The hub of a floor jack's lift arm turns on a fixed, hardened shaft of 23.8 mm diameter, greased, through 91.5°. Measure everything from the shaft's axis and the jack's middle plane. Bearing rings on the frame limit the hub to 34 mm on each side. The arm's two cheeks, 5 mm structural steel, have their inner faces at 17 mm; their holes will be cut to suit the hub, and it has to be one piece with them.

At the rated load, with the car on the saddle's front edge, each cheek passes 65 kN into the hub. With the arm fully raised, the jack's ram lies across below the hub between the cheeks, and its surface comes to 15.5 mm from the axis. From 28 mm outward, links come to 18 mm from the axis. Quantity 20,000 a year.

The hub has to be welded to the cheeks, so I take drawn S355 tube. The weld needs thickness and the ram needs room, and the two ask for different diameters. A 34 mm tube throughout would hit the ram by 1.5 mm; a 30 mm tube has only 3 mm of wall under the weld.

So the ends are 34 mm, with a 5 mm wall that takes a 4 mm fillet all round outside each cheek, and the 34 mm between the cheeks are turned down to 30 mm. That waist clears the ram by 0.5 mm, and the ends clear the links by 1 mm.

The length is 66.8 mm, which leaves 0.6 mm at each end. The mean bearing pressure is 130,000 / (23.8 x 66.8) = 82 MPa, for slow movement in grease. Welding pulls the bore out of true, so it is drilled and reamed to 24 mm afterwards.

CAD program (FreeCAD, mm):

```python
"""Pivot tube. The shaft's axis is z; z = 0 is one end of the tube, and the jack's middle plane lies at z = 33.4."""

import FreeCAD as App
import Part
from FreeCAD import Vector

PLATE_IN = 40
SHAFT_D = 24
RING_T = 6
RING_IN = PLATE_IN - RING_T
CHEEK_IN = 17
TUBE_D = 30
TUBE_END_D = 34  # the pivot tube's thick ends take a fillet of 4 all round, outside the cheeks; the raised ram passes under its waist


def ring(inside, outside, height):
    return Part.makeCylinder(outside / 2, height).cut(Part.makeCylinder(inside / 2, height))


TUBE_HALF = RING_IN - 0.6

groove = ring(TUBE_D, TUBE_END_D + 2, 2 * CHEEK_IN).translated(Vector(0, 0, TUBE_HALF - CHEEK_IN))
tube = ring(SHAFT_D, TUBE_END_D, 2 * TUBE_HALF).cut(groove)

result = tube
Part.show(result)
```
